When a robot axis runs away, a 30 mm rubber buffer takes the first blow, and this part must take the remaining energy, up to 320 J, while never passing more than about 25 kN to the casting that holds it. It sits in a 32 mm bore, 36 mm long, and goes in from the far end; the buffer's middle is 50 mm beyond the bore's near end, and in one of the two places the first 29 mm of that way lead through a 34 mm passage. It is renewed after such a blow. Each robot has two, which makes 600 a year.

The pin works as a fuse: it must bend, not break, and at a known force. I turn it from S355 and leave it soft, only blackened.

A plain neck would yield at its root alone. This one tapers from 24 mm near the bore to 17.5 mm near the head, so that it yields all along, at the 345 MPa that S355 has at least in 40 mm bar:
- at the root, 24³ / 6 × 345 = 795 N m over 48 mm, or 16.6 kN
- at the thin end, 17.5³ / 6 × 345 = 308 N m over 18 mm, or 17.1 kN

As the steel hardens, the force should rise toward 25 kN, so 320 J takes about 15 mm of bend. That is still to be tested.

The bar must not be too strong either, and S355 may have a tensile strength of up to 630 MPa. The neck is weakest halfway, where it is 20.75 mm thick and 33 mm from the buffer's middle. There such a bar could bear 20.75³ / 6 × 630 = 938 N m, and the casting would get 28 kN, which is too much. So the bar must be hot-rolled, with a certificate that shows 550 MPa at most; that keeps the force to 25 kN.

The head is 28 mm in diameter and 24 mm long, and passes through the bore. The shank is 0.04 mm oversize for a press fit. A 38 mm rim stops it at the right depth.

The model, in CadQuery:

```python
"""Stop pin."""

import cadquery as cq

LEAD = 0.5  # chamfer on the rim's edge
PIN_HEAD, PIN_SHANK, PIN_RIM = (28, 24), (32, 36), (38, 3)  # diameter and length
PIN_NECK, PIN_LEVER = (24, 17.5), 50  # its diameters at shank and head, so that it yields all along; from the shank to the middle of the head
PIN_PRESS = 0.04

PIN_TIP, PIN_TOP = -PIN_LEVER - PIN_HEAD[1] / 2, PIN_SHANK[1] + PIN_RIM[1]  # from the end of its shank


def make_stop_pin():
    head, shank, rim = PIN_HEAD[0] / 2, (PIN_SHANK[0] + PIN_PRESS) / 2, PIN_RIM[0] / 2
    return (
        cq.Workplane("XZ")
        .moveTo(0, PIN_TIP)
        .lineTo(head - 1, PIN_TIP)
        .lineTo(head, PIN_TIP + 1)
        .lineTo(head, PIN_TIP + PIN_HEAD[1])
        .lineTo(PIN_NECK[1] / 2, PIN_TIP + PIN_HEAD[1] + 6)
        .lineTo(PIN_NECK[0] / 2, -2)
        .lineTo(head, 0)
        .lineTo(shank - 1, 0)
        .lineTo(shank, 1)
        .lineTo(shank, PIN_SHANK[1])
        .lineTo(rim, PIN_SHANK[1])
        .lineTo(rim, PIN_TOP - LEAD)
        .lineTo(rim - LEAD, PIN_TOP)
        .lineTo(0, PIN_TOP)
        .close()
        .revolve(360, (0, 0, 0), (0, 1, 0))
    )


result = make_stop_pin()
```
